Under each batch of parts in a paint booth turns a square tray. Its weight must reach a small spindle in the middle; the piece that does this is wanted, 240 a year.

Datum: spindle axis, x and y square to the tray.

- Below: a flat disc of 140 diameter with a central boss of 30, and eight M6 screws on a 50 circle, the first at 22.5°.
- Above: a loose pan, 506 square, which stands on its 1.5 mm edge all round.
- Four posts, 40 square, stand at 140 from the axis on x and y and hold up the pan's middle.
- A frame of tube 20 wide, 550 square outside, surrounds the pan.
- In each corner a guide stands on the diagonal, from 315 to 351 out.
- Load 300 N, at worst all on one side of the tray. It spins at up to 270°/s.
- Overspray should fall through.

The load has to travel from a rim to the centre with little surface to catch paint. I cut a cross in a square rim from one 6 mm plate of S235 by laser; frame, posts and guides are welded on top.

The rim is 28 wide and runs from 241 to 269 mm, so the pan's edge at 253 stands on it all round. The arms are 80 wide, twice the posts that stand on them.

With 300 N at one side, the arm is weakest where the centre gussets end, 96 mm out: 300 × 0.157 = 47 N m on 80 × 6² / 6 = 480 mm³, or 98 MPa. That is under half the yield, before the frame helps. Gussets of 56 at the centre spread the load toward the disc; those in the corners give the guides a footing. Window corners are rounded to 12. The centre hole, 30.3, locates the plate on the boss.

The model, in build123d:

```python
"""Spider. A cross in a square rim, with gussets at the hub and in the corners."""

import math
from build123d import *

CLEAR = {3: 3.4, 4: 4.5, 5: 5.5, 6: 6.6, 8: 9, 10: 11, 12: 13.5}


def ring(d, count, start=0, at=(0, 0)):
    turns = [math.radians(start + 360 * k / count) for k in range(count)]
    return [(at[0] + d / 2 * math.cos(t), at[1] + d / 2 * math.sin(t)) for t in turns]


TRAY_OUTPUT_RING = ring(50, 8, 22.5)
TRAY_HUB_T = 8
TRAY_HUB_OUTSIDE = [(140, -20, TRAY_HUB_T), (30, TRAY_HUB_T, TRAY_HUB_T + 5)]
TRAY = 550
SPIDER_T, SPIDER_ARM, SPIDER_RIM, SPIDER_GUSSET, SPIDER_BLEND, SPIDER_SHORT = 6, 80, 28, 56, 12, 6  # its rim carries the pan's whole edge


def cut_holes(places, d):
    with Locations(*places):
        Circle(d / 2, mode=Mode.SUBTRACT)


span = TRAY - 2 * SPIDER_SHORT
near, far = SPIDER_ARM / 2, span / 2 - SPIDER_RIM
with BuildSketch() as window:
    Polygon((near + SPIDER_GUSSET, near), (far, near), (far, far - SPIDER_GUSSET), (far - SPIDER_GUSSET, far), (near, far), (near, near + SPIDER_GUSSET), align=None)
    fillet(window.vertices(), SPIDER_BLEND)
with BuildPart() as part:
    with BuildSketch():
        RectangleRounded(span, span, 4)
        with PolarLocations(0, 4):
            add(window.sketch, mode=Mode.SUBTRACT)
        cut_holes([(0, 0)], TRAY_HUB_OUTSIDE[1][0] + 0.3)
        cut_holes(TRAY_OUTPUT_RING, CLEAR[6])
    extrude(amount=SPIDER_T)

result = part.part
```
